- Displaces the water in a waterjet pump's high-pressure cylinder: 100 mm stroke, 20 to 30 cycles a minute. Grit in the water scores soft surfaces.
- Datum: the rear face, pushed by the flat floor of an oil piston. The tip lies at 220 mm.
- Stationary seals run on 22.225 mm, 0 to -0.009 mm, Ra 0.1 µm, over at least 170 mm. The tip is pushed through them at fitting.
- A steel ring sits from 0.05 to 13.05 mm. Its plain bore is 22.141 to 22.150 mm cold, and it draws the part back with 9.5 kN.
- Thrust is 161 kN, with spikes of 268 kN. It must take 2.5 times the working thrust without crushing or buckling.
- Water in front, oil at up to 60 °C behind.
- Mass up to 0.75 kg.
- 2,000 a year.

Grit calls for a hard surface, and the mass limit excludes tungsten carbide, which would weigh 1.27 kg. Zirconia with yttria weighs about 0.52 kg and is tough for a ceramic. That matters because the ring's bore is smaller than the rod, so the ring must go on hot and then squeeze it.

The grip is by friction, so the rod stays a solid, plain cylinder, 22.225 mm by 220 mm, with no groove or step to start a crack. That also lets it be ground centreless. It is pressed isostatically, turned green, sintered, cut, diamond-ground and lapped; the 13 mm under the ring is left as ground.

A 0.3 mm chamfer protects the edge of the thrust face from chipping. The face left is 367 mm², so it sees 437 MPa against about 2,500 MPa of compressive strength. With pinned ends the rod buckles at about 500 kN, 3.1 times the thrust. A 2 mm tip radius leads it into the seals.

The model, in build123d:

```python
"""Rod. Solid zirconia. It runs right through the collar, so the thrust bypasses the joint."""

from build123d import *

ROD_D = 22.225  # 7/8 inch h5, runs in the pump's high-pressure seal
ROD_LENGTH = 220
TIP_RADIUS = 2  # leads the rod into the seals
ROD_CHAMFER = 0.3  # keeps the edge of the thrust face from chipping

with BuildPart() as rod:
    with BuildSketch():
        Circle(ROD_D / 2)
    extrude(amount=ROD_LENGTH)
    rear, tip = rod.edges().filter_by(GeomType.CIRCLE).sort_by(Axis.Z)
    chamfer(rear, ROD_CHAMFER)
    fillet(tip, TIP_RADIUS)

result = rod.part
```
